This plate is the floor of a spraying drone's body and ties four arms to four legs; 300 are needed a year, for use in pesticide mist. From its centre, with y to the rear and z up, arm saddles stand on it at 121 mm along each 45-degree line, with M4 threads ±29 mm along and ±9 mm across, and each pushes or pulls up to 1.3 kN along the plate; leg sockets below have M4 threads at (±91, ±75), (±108, ±62) and (±108, ±88), and M3 screws for brackets and board pass at (±127, ±34), (±138, ±34), (±131, ±7), (±21, ±55), (0, -133) and (0, -124). Cable grommets need holes of 20 mm at (102, 0) and 12 mm at (-102, 0), two 32 x 48 mm modules are taped on at (±20, -92), and a shell that closes the underside leaves room to x ±145, y ±165 and 159 mm along the diagonals.

The arms load this plate along its own plane, so thin, strong sheet suits it: 2 mm 7075-T6. Shared by four M4 screws, 1.3 kN is about 330 N each, or 330 / (4 × 2) = 41 MPa of bearing pressure.

Laser cutting makes the outline and every hole in one setting with no tool to pay for. Black anodising resists the mist.

The outline is an octagon of 288 x 328 mm, cut off at 158 mm along the diagonals, which follows the shell with at least 1 mm to spare. Holes are 4.5 mm for M4 and 3.4 mm for M3, so that milled parts with their own tolerances still go on.

Four windows take out metal between the load paths: one in the middle, one at the rear and two at the nose. The strip under the taped modules stays solid. The shell closes the windows, so they let no mist in. Their corners have 6 mm radii to keep stress down.

CAD program (FreeCAD, mm):

```python
"""Lower plate. The lower shell closes its windows."""

import itertools
import math
import FreeCAD as App
import Part
from FreeCAD import Vector

CLEAR = {3: 3.4, 4: 4.5, 5: 5.5}
BOTH = (1, -1)
QUARTERS = tuple(itertools.product(BOTH, BOTH))


def sin(angle):
    return math.sin(math.radians(angle))


def cos(angle):
    return math.cos(math.radians(angle))


def turned(point, angle):
    return point[0] * cos(angle) - point[1] * sin(angle), point[0] * sin(angle) + point[1] * cos(angle)


ARM_ANGLES = (225, 315, 45, 135)  # front left, front right, rear right, rear left, as seen by someone facing the drone's nose
PLATE_T = 2
PLATE_CORNER_R = 10
PLATE_X, PLATE_Y, PLATE_DIAGONAL = 144, 164, 158
CLAMP_R = 121
CLAMP_L = 66
CLAMP_T = 8
CLAMP_RING_X = (CLAMP_L - CLAMP_T) / 2
SADDLE_SCREW_Y = 9
MIDDLE_WINDOW, NOSE_WINDOW, WINDOW_R = (74, 46, 74), ((18, -152), (60, -152), (68, -144), (48, -124), (18, -124)), 6  # to the side, the end and the diagonal; corners
REAR_WINDOW = ((12, 66), (78, 132), (56, 154))  # the corners of one half
BATTERY_GROMMET, PUMP_GROMMET = (102, 0, 20, 15), (-102, 0, 12, 8)  # x, y, hole, bore
BRACKET_Y = 34
BRACKET_SCREWS = (127, 138)
ANGLE_SCREW = (131, 7)
NOSE_SCREWS = (-133, -124)
LEG_Y = 75
SOCKET_SCREWS = ((91, 0), (108, 13), (108, -13))
BOARD_SCREWS = (21, 55)


def octagon(half_x, half_y, diagonal):
    reach = diagonal * math.sqrt(2)
    quarter = [(half_x, reach - half_x), (reach - half_y, half_y)]
    half = quarter + [(-x, y) for x, y in reversed(quarter)]
    return half + [(-x, -y) for x, y in half]


def rounded_prism(points, radius):
    corners = [Vector(x, y, 0) for x, y in points]
    prism = Part.Face(Part.makePolygon(corners + corners[:1])).extrude(Vector(0, 0, PLATE_T))
    return prism.makeFillet(radius, [e for e in prism.Edges if e.BoundBox.ZLength > PLATE_T / 2])


def hole(x, y, diameter):
    return Part.makeCylinder(diameter / 2, PLATE_T, Vector(x, y, 0))


SHELL_SCREWS = ([(sx * x, sy * BRACKET_Y) for sx, sy in QUARTERS for x in BRACKET_SCREWS], [(sx * ANGLE_SCREW[0], sy * ANGLE_SCREW[1]) for sx, sy in QUARTERS], [(0, y) for y in NOSE_SCREWS],
                [(sx * BOARD_SCREWS[0], sy * BOARD_SCREWS[1]) for sx, sy in QUARTERS])  # shell brackets, antenna brackets, nose bracket, standoffs
SADDLE_SCREWS = [turned((CLAMP_R + sx * CLAMP_RING_X, sy * SADDLE_SCREW_Y), a) for a in ARM_ANGLES for sx, sy in QUARTERS]
LEG_SCREWS = [(sx * x, sy * LEG_Y + y) for sx, sy in QUARTERS for x, y in SOCKET_SCREWS]

nose_window = rounded_prism(NOSE_WINDOW, WINDOW_R)
windows = [
    rounded_prism(octagon(*MIDDLE_WINDOW), WINDOW_R),
    rounded_prism([*REAR_WINDOW, *[(-x, y) for x, y in reversed(REAR_WINDOW)]], WINDOW_R),
    nose_window,
    nose_window.mirror(Vector(0, 0, 0), Vector(1, 0, 0)),
]

holes = [hole(x, y, diameter) for x, y, diameter, _ in (BATTERY_GROMMET, PUMP_GROMMET)]
holes += [hole(x, y, CLEAR[3]) for x, y in sum(SHELL_SCREWS, [])]
holes += [hole(x, y, CLEAR[4]) for x, y in LEG_SCREWS + SADDLE_SCREWS]

plate = rounded_prism(octagon(PLATE_X, PLATE_Y, PLATE_DIAGONAL), PLATE_CORNER_R)

result = plate.cut(windows + holes)
Part.show(result)
```
